A folded shelf along the front of a press station carries the operator's buttons, and people lean on it. This part props the shelf from inside. Design one to take 500 N at the front edge by itself.

Measure from the shelf's outer rear top corner, outward and down. The shelf is 2 mm steel with a 2 mm inside bend radius. Its top reaches 165 out and ends in a lip 16 deep. The rear wall goes down to a foot whose upper face is at 61. A removable cover closes the underside, sloping from (20, 65) up to (165, 16). Up to two 4 mm control cables run lengthwise about 23 out, between 18 and 36 down, and must pass. No fastener may show on the shelf's top. Four per machine, 80 a year.

The space is a shallow triangle, so a flat web fills it best: 3 mm DC01, laser-cut, welded under the top and to the rear wall, then powder-coated with the shelf. It reaches 140 mm out and 58 mm down. Its sloping edge stays inside the cover, and its bottom ends 3 mm above the foot. The inner corner is cut off by 3 mm to clear the bend's radius.

A Ø24 hole centred at (24, 27) lets the cables through. There, 500 N x 141 mm = 70.5 N m acts on two strips, 13 and about 17.6 mm high. Leaving out the help of the shelf's top, bending gives about 56 MPa, which is modest for this steel even with the local bending beside the hole. The weakest section is the web's front end, only 14 mm high: there 500 N x 25 mm = 12.5 N m gives about 128 MPa, again without the top. That is close under the 140 MPa at which DC01 may begin to yield, but counting just a 20 mm wide strip of the welded top brings it down to about 68 MPa.

The part in build123d (millimetres):

```python
"""Ledge gusset."""

from build123d import *

HEAVY_SKIN = 2
LEDGE_LIP = 16
LEDGE_ROOT = 20
GUSSET_T = 3
GUSSET_L = 140
GUSSET_H = 58
GUSSET_WAY, GUSSET_WAY_AT = 24, (24, 27)
CUT = Mode.SUBTRACT


def outline(corners, plane=Plane.XZ):
    with BuildSketch(plane) as drawn:
        with BuildLine():
            Polyline(corners, close=True)
        make_face()
    return drawn.sketch


def rod(d, z0, z1, at=((0, 0),), plane=Plane.XY, mode=Mode.ADD):
    with Locations(*[plane.location * Pos(p[0], p[1], (z0 + z1) / 2) for p in at]):
        Cylinder(d / 2, abs(z1 - z0), mode=mode)


t, corner = HEAVY_SKIN, 2.5 * HEAVY_SKIN
with BuildPart() as gusset:
    section = [(corner, t), (GUSSET_L, t), (GUSSET_L, LEDGE_LIP), (LEDGE_ROOT, GUSSET_H), (t, GUSSET_H), (t, corner)]
    extrude(outline(section, Plane.XY), amount=GUSSET_T)
    rod(GUSSET_WAY, 0, GUSSET_T, [GUSSET_WAY_AT], mode=CUT)

result = gusset.part
```
